In a power cut, staff free the lid of a benchtop blood centrifuge by drawing a 1 mm nylon cord from under the machine, and this part is what their fingers hold. It waits in a round hole through the 2.5 mm floor of the base, 5.6 mm wide at the inner face and 5.7 mm at the outer; it must come out by hand, draw the cord 6.7 mm against about 5 N (an estimate still to be tested) and go back in afterwards. With the feet settled, the floor's underside is 9.3 mm above the bench; the part is wiped with 70 % ethanol, works at 5 to 40 °C, and 4,000 are needed a year.

The pull has to stay in its hole, yet come out and go back without a tool. A soft TPE moulding does this with one barb: 6.3 mm across in a 5.6 mm hole, so it is squeezed by 0.35 mm all round. The barb's underside slopes, which lets it slip out again, and its tip narrows to 4.3 mm to find the hole. The same softness lets the barb strip out of the mould without a slide.

The 5.5 mm stem leaves 2.55 mm between head and barb for the 2.5 mm floor. The head is 9.5 mm across and 5 mm high: enough edge for two fingers, and still 4.3 mm clear of the bench. That is too little to work the pull with the machine standing: the head meets the bench 2.4 mm short of the 6.7 mm draw, and the tip needs 5 mm to leave the hole. A thinner head would not help, for fingers don't fit into the 9.3 mm under the floor. So staff raise the front by about 50 mm before they pull, which leaves over 40 mm under the head. Before that they look through the port in the lid and wait until the rotor stands still, for it runs on after a power cut and the pull frees the lid all the same; only words hold them back. The control panel's designer is therefore asked to print three lines of 3 mm letters on the overlay, in a strip of 95 x 13 mm above the display: "Power cut: look through the port in the lid. / Wait until the rotor stands still. / Raise the front 50 mm, pull the knob below." The writer of the machine's instructions is asked to give the same steps in the same order. The cord runs up the middle through a hole of 1.6 to 1.8 mm. Its knot sits in a pocket 5 mm wide and 3 mm deep, so it does not hang below the head.

The part in FreeCAD (millimetres):

```python
"""Release pull. z = 0 is the underside of its head, BELLY_Z above the bench.

BELLY_Z and FLOOR_Z are heights before the feet settle by 1.2 mm.
"""

import FreeCAD as App
import Part
from FreeCAD import Vector

WALL = 2.5
FLOOR_Z = 10.5
BELLY_Z = 5.5
PULL_D, PULL_STEM, PULL_L = 9.5, 5.5, 10


def spun(*section):
    """A body of revolution about z through (r, z) corners."""
    ring = [Vector(r, 0, z) for r, z in [*section, section[0]]]
    face = Part.Face(Part.makePolygon(ring))
    return face.revolve(Vector(0, 0, 0), Vector(0, 0, 1), 360)


head, r = FLOOR_Z - BELLY_Z, PULL_STEM / 2
barb = head + WALL + 0.05

result = spun((2.6, 0), (PULL_D / 2, 0), (PULL_D / 2 - 0.1, head), (r, head), (r, barb), (r + 0.4, barb + 0.3), (r - 0.6, PULL_L), (0.8, PULL_L), (0.9, 3), (2.5, 3))
Part.show(result)
```
